The robot's eyes are two blue LEDs that should glow through a dark face; unlit, the board behind should stay out of sight. Design that face piece. It must stand a child's finger pushing on it.

Measure X from the middle, Z up from the floor and Y forward from the helmet's seam. The helmet's opening runs from Z 236.2 to 260.1 and is 35.4 mm wide at its widest. The helmet's wall is 1.8 mm thick and curved, 22.4 mm deep in the middle at Z 257. Two 5 mm posts stand inside the helmet at X 0, Z 264 and 232.4, and end at Y 9. The LED board is screwed on to their ends, its front face at Y 9, the LEDs at X ±8, Z 251. The piece goes in from behind before the board. Quantity: 100,000 a year.

Smoked polycarbonate lets the LEDs through, hides the board and is tough enough for fingers. It is injection moulded.

The pane follows the helmet's curve, sunk 0.7 mm below its surface and 2.5 mm thick. Above and below, a tab about 8.8 mm wide runs on behind the helmet's wall, with 0.15 mm between them, so the visor can't come out forwards.

Against pushing in, each tab carries a sleeve with a bore of 5.5 mm, narrowing to 5.35 mm in the tab, that slides over a post and ends at Y 9, on the board's face. The board's two screws thus hold the visor as well, with no glue and no screws of its own. The sleeves point the way the mould opens. The parting line steps up to the pane's curved rim.

The model, in build123d:

```python
"""Visor. X from the middle, Y up from the floor, Z forward from a plane 6 mm in front of the helmet's seam."""

import cmath
import math
from bisect import bisect
from functools import cache
from itertools import accumulate
from build123d import *

WALL = 1.8
DRAFT, RIB_DRAFT = 1, 0.6
FAR, DEEP = 45, 40  # reach of cuts and ribs: beyond the deepest shell
BOSS = 5
TOWER = 7.6
HELMET_FRONT = ((226.5, 9.8, 17.4, 2.5), (228, 12.6, 19, 2.4), (232, 16.8, 20, 2.3), (239, 20.3, 20.6, 2.3), (247, 21.8, 22, 2.3),
                (257, 22, 22.4, 2.3), (263, 20.4, 20, 2.2), (270, 15.2, 14.5, 2.1), (273.5, 10, 9.5, 2), (275, 5, 5, 2))
VISOR = [(0, 236.2), (7.5, 236.5, 12), (15.4, 239, 2), (17, 244, 8), (17.7, 253.3, 1), (14.6, 259.2, 1), (0, 260.1)]
VISOR_SUNK = 0.7
VISOR_INSIDE = 3.2
VISOR_BASE = 6
EYE_POSTS = [(0, 264), (0, 232.4)]
EYE_FACE = 9


def tan(degrees):
    return math.tan(math.radians(degrees))


def flipped(points):
    return [(-p[0], *p[1:]) for p in points[::-1]]


def paired(points):
    """The points and their mirror images: a whole outline from its right half, or places on both sides."""
    return [*points, *flipped([p for p in points if p[0]])]


def oblong(x0, x1, y0, y1, radius=0):
    return [(x0, y0, radius), (x1, y0, radius), (x1, y1, radius), (x0, y1, radius)]


def outline_edges(points, z=0, inset=0):
    """Lines and arcs round (x, y) or (x, y, corner radius), set in by inset."""
    spots = [complex(*p[:2]) for p in points]
    hand = math.copysign(1, sum((a.conjugate() * b).imag for a, b in zip(spots, spots[1:] + spots[:1])))
    at, corners = lambda p: Vector(p.real, p.imag, z), []
    for k, p in enumerate(spots):
        come, go = ((b - a) / abs(b - a) for a, b in ((spots[k - 1], p), (p, spots[(k + 1) % len(spots)])))
        turn = cmath.phase(go / come)
        left = 1j * (come + go) / abs(come + go)
        p += hand * inset * left / math.cos(turn / 2)
        if len(points[k]) < 3 or not points[k][2]:
            corners.append([p])
            continue
        radius = max(points[k][2] - inset * hand * math.copysign(1, turn), 0.3)
        reach = radius * math.tan(abs(turn) / 2)
        corners.append([p - come * reach, p + left * math.copysign(radius / math.cos(turn / 2) - radius, turn), p + go * reach])
    edges = []
    for here, there in zip(corners, corners[1:] + corners[:1]):
        if len(here) == 3:
            edges.append(Edge.make_three_point_arc(*map(at, here)))
        edges.append(Edge.make_line(at(here[-1]), at(there[0])))
    return edges


def outline(points, z=0, inset=0):
    return Wire(outline_edges(points, z, inset))


def prism(points, z0, z1, draft=0, inset=0):
    """The outline from z0 to z1, narrowing toward z1 by draft (widening, if that is negative)."""
    if not draft:
        return Solid.extrude(Face(outline(points, z0, inset)), (0, 0, z1 - z0))
    return Solid.make_loft([outline(points, z0, inset), outline(points, z1, inset + abs(z1 - z0) * tan(draft))], ruled=True)


def peg(at, d, z0, z1, draft=0):
    """A round pin, d across at z0, narrowing toward z1 by draft."""
    foot = Plane((*at, z0), z_dir=(0, 0, z1 - z0))
    if not draft:
        return Solid.make_cylinder(d / 2, abs(z1 - z0), foot)
    return Solid.make_cone(d / 2, d / 2 - abs(z1 - z0) * tan(draft), abs(z1 - z0), foot)


def even(rows, count):
    """Rows at even steps, on curves that pass through the given ones and never overshoot them."""
    steps = [math.hypot(b[0] - a[0], max(abs(v - u) for u, v in zip(a[1:4], b[1:4]))) for a, b in zip(rows, rows[1:])]
    rates = [[(v - u) / h for u, v in zip(a, b)] for a, b, h in zip(rows, rows[1:], steps)]
    slopes = [rates[0], *([2 * p * q / (p + q) if p * q > 0 else 0 for p, q in zip(a, b)] for a, b in zip(rates, rates[1:])), rates[-1]]
    run, out = [0, *accumulate(steps)], []
    for i in range(count):
        s = i * run[-1] / (count - 1)
        k = min(bisect(run, s), len(steps)) - 1
        h = steps[k]
        t = (s - run[k]) / h
        out.append([(1 + 2 * t) * (1 - t) ** 2 * a + t * (1 - t) ** 2 * h * p + t * t * (3 - 2 * t) * b + t * t * (t - 1) * h * q
                    for a, b, p, q in zip(rows[k], rows[k + 1], slopes[k], slopes[k + 1])])
    return out


def set_in(rows, inset):
    """The rows of the surface that lies inset below the given one (above it, if negative)."""
    fine, out = even(rows, 600), []
    low, high = rows[0][0] + 0.98 * inset, rows[-1][0] - 0.98 * inset
    inner, outer = (min, max) if inset > 0 else (max, min)
    for y in (low + (r[0] - rows[0][0]) * (high - low) / (rows[-1][0] - rows[0][0]) for r in fine[::12] + fine[-1:]):
        near = [(r, math.copysign(math.sqrt(inset ** 2 - (r[0] - y) ** 2), inset)) for r in fine if abs(r[0] - y) < abs(inset)]
        out.append((y, outer(r[1] + d for r, d in near), inner(r[2] - d for r, d in near), inner(r[3] - d for r, d in near), *near[len(near) // 2][0][4:]))
    return out


def section(row, slope, shear, base):
    """Half an outline at height y, x0 to x1 wide and deep from the parting; the fullness is 2 for an ellipse;
    a second one holds for the side of x0."""
    y, x0, x1, deep, *fullness = row
    half = (x1 - x0) / 2
    lean = min(slope * deep, 0.6 * half)
    turns = [(k * math.pi / 240, 2 / fullness[0 if k < 120 else -1]) for k in range(241)]
    rise = [math.sin(t) ** n if 0 < k < 240 else 0 for k, (t, n) in enumerate(turns)]
    fine = [complex(x0 + half + (half - lean * r) * math.copysign(abs(math.cos(t)) ** n, math.cos(t)), base + (deep - base) * r) for (t, n), r in zip(turns, rise)]
    run = [0, *accumulate(abs(b - a) for a, b in zip(fine, fine[1:]))]
    spots = [(bisect(run, s := run[-1] * k / 14) - 1, s) for k in range(1, 14)]
    points = [fine[0], *(fine[i] + (fine[i + 1] - fine[i]) * (s - run[i]) / (run[i + 1] - run[i]) for i, s in spots), fine[-1]]
    ways = [Vector(-lean, -way * shear * deep, way * deep).normalized() * (run[-1] / 14) for way in (1, -1)]
    return Edge.make_spline([Vector(p.real, y - shear * p.imag, p.imag) for p in points], ways, parameters=list(range(15)), scale=False)


@cache
def skin(rows, inset=0, base=0):
    """A drafted half body lofted along Y through rows of (y, x0, x1, depth, fullness), from the plane Z = base."""
    count = max(2 * len(rows), 12)
    rows = even(set_in(rows, inset) if inset else rows, count)
    near = [(rows[max(k - 1, 0)], rows[min(k + 1, count - 1)]) for k in range(count)]
    steep = [min(math.hypot(1, max(abs(b[1] - a[1]), abs(b[2] - a[2])) / (b[0] - a[0])), 4) for a, b in near]
    sections = [section(r, tan(1.5) * s, tan(DRAFT) * (2 * k / (count - 1) - 1), base) for k, (r, s) in enumerate(zip(rows, steep))]
    face = Shell.make_loft([Wire([s]) for s in sections]).faces()[0]
    *rails, first, last = face.edges().sort_by(lambda e: (e @ 0.5).Z)
    chords = [Edge.make_line(e @ 0, e @ 1) for e in (first, last)]
    return Solid(Shell([face, Face(Wire([first, chords[0]])), Face(Wire([last, chords[1]])), Face(Wire([*rails, *chords]))])).fix()


def centred(rows):
    """Rows from (y, half width, depth, fullness)."""
    return tuple((y, -half, half, deep, n) for y, half, deep, n in rows)


def room(rows, wall=WALL):
    return skin(rows, wall, -0.5)


def shelled(outside, hollow):
    """A shell is its outside form less the form of its core."""
    with BuildPart() as shell:
        add(outside)
        add(hollow, mode=Mode.SUBTRACT)
    return shell.part


@cache
def visor_forms():
    rows, down = centred(HELMET_FRONT), Pos(0, 0, -VISOR_BASE)
    (_, top), (_, bottom) = EYE_POSTS
    with BuildPart() as outside:
        add(skin(rows, VISOR_SUNK).moved(down) & prism(paired(VISOR), 0, FAR, DRAFT))
        add(skin(rows, WALL + 0.15).moved(down) & prism(oblong(-4.6, 4.6, bottom - 3.7, top + 4.2, 3), 0, FAR, DRAFT))  # tabs
    with BuildPart() as hollow:
        add(room(rows, VISOR_INSIDE).moved(down))
        add(prism(oblong(-30, 30, bottom - 5, top + 6), -1, EYE_FACE - VISOR_BASE + 1))
        add([peg(at, TOWER, EYE_FACE - VISOR_BASE, DEEP, -RIB_DRAFT) for at in EYE_POSTS], mode=Mode.SUBTRACT)  # sleeves under the eye board
        add([peg(at, BOSS + 0.6, 0, DEEP, RIB_DRAFT) for at in EYE_POSTS])
    return outside.part, hollow.part


result = shelled(*visor_forms())
```
